The handle frame of a greenhouse vehicle stands on four tubular legs, each pinned to the body by one M8 knob. On a single pin a leg can rock. Design the seat that stops this.

Datum: the knob's axis, where it meets the body's flat, upright side. The leg is a 22 mm tube, upright, its axis 14 mm out from that side. The M8 stud goes through tube and seat into the body. Two tapped M4 holes are provided, 22 and 88 mm below the stud. The leg slides up and down to set the height, so nothing may stand in its way. At the highest setting it ends just 20 mm below the stud.

A hood's rim lies 18 mm above the stud, and other parts begin 100 mm below it. A person pushing the frame can load the leg's foot with 600 N along the body's side. Outdoor damp, spray, frequent resetting. We use 1,200 a year.

Rocking is stopped by a groove that holds the tube on both sides over its length. The section is the same from end to end, so it is extruded in 6063 aluminium and sawn to 110 mm. At 1,200 a year one simple die costs less than milling each groove. 6063 needs no coating here.

The web is 3 mm thick, which fills the space between body and tube. The groove is 17.2 mm wide and 4 mm deep, and its edges clear the tube by about 0.1 mm. The lips beside it are 4.4 mm thick: if only 10 mm of length took the 600 N, at the lip's tip, the stress would be 74 MPa.

The M4 screws are countersunk into the web, so the leg slides over them. The stud has a 9 mm hole. The ends stand 12 mm above the stud and 98 mm below it, inside the room given.

CAD program (build123d, mm):

```python
"""Saddle. x = 0 lies on the body's side, with x out toward the leg; z is up, and the knob's axis is at y = 0, z = 352."""

from build123d import *

CLEAR = {3: 3.4, 4: 4.5, 5: 5.5, 6: 6.6, 8: 9, 10: 11}  # clearance holes, ISO 273
X = Vector(1, 0, 0)
KNOB_Z = 352
SADDLE_W, SADDLE_H, SADDLE_WEB, SADDLE_GROOVE, SADDLE_Z, SADDLE_SCREW_Z = 26, 7, 3, 17.2, (254, 364), (264, 330)


def at(origin, z_dir, x_dir=None):
    """The place of a copy whose z axis points along z_dir."""
    return Location(Plane(origin, x_dir=x_dir, z_dir=z_dir))


def rod(d, z0, z1, plane=Plane.XY, mode=Mode.ADD):
    """Adds a cylinder along the plane's z, or drills one."""
    with BuildSketch(plane.offset(z0), mode=Mode.PRIVATE) as section:
        Circle(d / 2)
    extrude(section.sketch, z1 - z0, dir=plane.z_dir, mode=mode)


def bore(d, z0, z1, plane=Plane.XY):
    rod(d, z0, z1, plane, Mode.SUBTRACT)


SADDLE_SECTION = [(0, -SADDLE_W / 2), (SADDLE_H, -SADDLE_W / 2), (SADDLE_H, -SADDLE_GROOVE / 2), (SADDLE_WEB, -SADDLE_GROOVE / 2), (SADDLE_WEB, SADDLE_GROOVE / 2), (SADDLE_H, SADDLE_GROOVE / 2), (SADDLE_H, SADDLE_W / 2), (0, SADDLE_W / 2)]
SADDLE_SINK = 9.2  # for ISO 10642 M4

with BuildPart() as saddle:
    with BuildSketch(Plane.XY.offset(SADDLE_Z[0])):
        Polygon(*SADDLE_SECTION, align=None)
    extrude(amount=SADDLE_Z[1] - SADDLE_Z[0])
    bore(CLEAR[8], 0, SADDLE_WEB, Plane((0, 0, KNOB_Z), z_dir=X))
    with Locations(*[at((SADDLE_WEB, 0, z), X) for z in SADDLE_SCREW_Z]):
        CounterSinkHole(CLEAR[4] / 2, SADDLE_SINK / 2, counter_sink_angle=90)

result = saddle.part
```
